This is the robot's chassis floor: everything stands on it or hangs under it. Origin on the robot's axis, y backward, underside 87 mm above the floor.

Underneath: two castors at (±92, -175), M5 on 54 × 38; shaft supports, M5 at (±85.7, 66 and 104); the lower cover, M4 at (0, ±160), (±155, -95), (±174, 88). On top: pillars, M6 from below at (±175, -120), (±156, 88); masts, M8 from below at (±105, 75); battery hood, M5 at (±89, -40 and 122); brake resistor, M4 at (±36, -135). Wheel cables pass at (±55, -99) in 30 mm grommets.

Wheels, 140 mm across, fill x 147 to 205 at y 0. Rockers 28 mm wide at x ±129 swing past and need 24 mm stop pads at y -46 on top and y 48 below; their castors swing at y 170. Stay within radius 250. The robot weighs up to 60 kg, tips easily, and 300 are built yearly.

A robot that tips easily wants its weight at the bottom, so this plate is steel, 8 mm thick. That thickness also holds M4 and M5 threads directly, with at least one diameter of engagement, so a caretaker never has to hold a nut underneath.

It is laser cut flat, with tapped holes, and zinc plated. The outline starts as a disc of 235 mm radius, with rounded corners added above the front castors.

Each side is then cut away for the running gear. A notch 66 mm long lets the rocker's head pass through the plate. The metal in front of and behind this notch reaches out to x 143 and carries the two stop pads. Between wheel and rear castor an arm 24 mm wide reaches x 184 to hold the rear pillar and a cover screw. Behind it the plate narrows to 110 mm and then 88 mm each side, clear of the castors.

Inner corners are rounded at 4 mm.

The part in CadQuery (millimetres):

```python
"""Base plate."""

import cadquery as cq

CARRIAGE_X = 129
CARRIAGE_W = 28
PIVOT_Y = 85
END_PLAY = 0.6
SLEEVE = (22, 16.2, 20)
BUSH_COLLAR = (24, 1)
SUPPORT_W = 16
SUPPORT_HOLES = 38
SUPPORT_X = CARRIAGE_X - CARRIAGE_W / 2 - BUSH_COLLAR[1] - END_PLAY / 2 - SLEEVE[2] - SUPPORT_W / 2
SUPPORT_SCREWS = [(side * SUPPORT_X, PIVOT_Y + end * SUPPORT_HOLES / 2) for side in (-1, 1) for end in (-1, 1)]
STOP_WASHER, DROOP_Y, BUMP_Y = (24, 6.5, 3), -46, 48  # rubber stops, on the base plate and under it
FRONT_CASTOR, REAR_CASTOR = (92, -175), (CARRIAGE_X, 170)
CASTORS = [(side * x, y) for x, y in (FRONT_CASTOR, REAR_CASTOR) for side in (-1, 1)]
CASTOR_PLATE = (68, 52)
CASTOR_HOLES = (54, 38)
BASE_T = 8
BASE_R = 235
POST_X = 105
POST_Y = 75
POSTS = [(x, POST_Y) for x in (-POST_X, POST_X)]
OUTRIGGER_Y, OUTRIGGER, TAIL = 88, (184, 24), (88, 136)  # the plate's arm between wheel and rear castor: reach and width; its tail: half width, and where it begins
PILLARS = [(side * x, y) for side in (-1, 1) for x, y in ((175, -120), (156, OUTRIGGER_Y))]
SPACERS = [(0, -160), (0, 160), *[(side * x, y) for side in (-1, 1) for x, y in ((155, -95), (174, OUTRIGGER_Y))]]
HOOD_SCREWS = [(x, y) for x in (-89, 89) for y in (-40, 122)]
WAY_D = 30  # cable ways
FRONT_WAY_Y = -99
BASE_WAYS = [(x, FRONT_WAY_Y) for x in (-55, 55)]
RESISTOR_Y, RESISTOR_HOLES = -135, 72
CLEAR = {3: 3.4, 4: 4.5, 5: 5.5, 6: 6.6, 8: 9}


def square(wide, deep=None, centre=(0, 0)):
    return [(centre[0] + i * wide / 2, centre[1] + j * (deep or wide) / 2) for i in (-1, 1) for j in (-1, 1)]


CASTOR_SCREWS = [p for c in CASTORS for p in square(*CASTOR_HOLES, c)]


def base_taps():
    """Thread: where it lies in the base plate."""
    return {4: SPACERS + [(x, RESISTOR_Y) for x in (-RESISTOR_HOLES / 2, RESISTOR_HOLES / 2)], 5: CASTOR_SCREWS[:8] + HOOD_SCREWS + SUPPORT_SCREWS}


inner, outer, far, stop = CARRIAGE_X - CARRIAGE_W / 2 - 5, CARRIAGE_X + CARRIAGE_W / 2, BASE_R + 10, STOP_WASHER[0] / 2 + 2
wheel, behind = OUTRIGGER_Y - OUTRIGGER[1] / 2, OUTRIGGER_Y + OUTRIGGER[1] / 2
# On each side, from front to back: room for the wheel and the carriage's head, the outrigger, room for the rear arm and its castor
bay = [(far, -wheel), (outer, -wheel), (outer, DROOP_Y + stop), (inner, DROOP_Y + stop), (inner, BUMP_Y - stop), (outer, BUMP_Y - stop), (outer, wheel),
       (OUTRIGGER[0], wheel), (OUTRIGGER[0], behind), (inner, behind), (inner, TAIL[1]), TAIL, (TAIL[0], far), (far, far)]

castor_pads = (
    cq.Workplane("XY")
    .pushPoints(CASTORS[:2])
    .rect(*[size + 10 for size in CASTOR_PLATE])
    .extrude(BASE_T)
    .edges("|Z")
    .fillet(10)
)
plate = cq.Workplane("XY").circle(BASE_R).extrude(BASE_T).union(castor_pads)
for side in (-1, 1):
    plate = plate.cut(cq.Workplane("XY").polyline([(side * x, y) for x, y in bay]).close().extrude(BASE_T))
plate = plate.edges("|Z").filter(lambda e: e.Center().y > -wheel - 1).fillet(4)

for d, places in ((CLEAR[6], PILLARS), (CLEAR[8], POSTS), (WAY_D, BASE_WAYS), *base_taps().items()):
    plate = plate.faces(">Z").workplane(origin=(0, 0, BASE_T)).pushPoints(places).hole(d)

result = plate
```
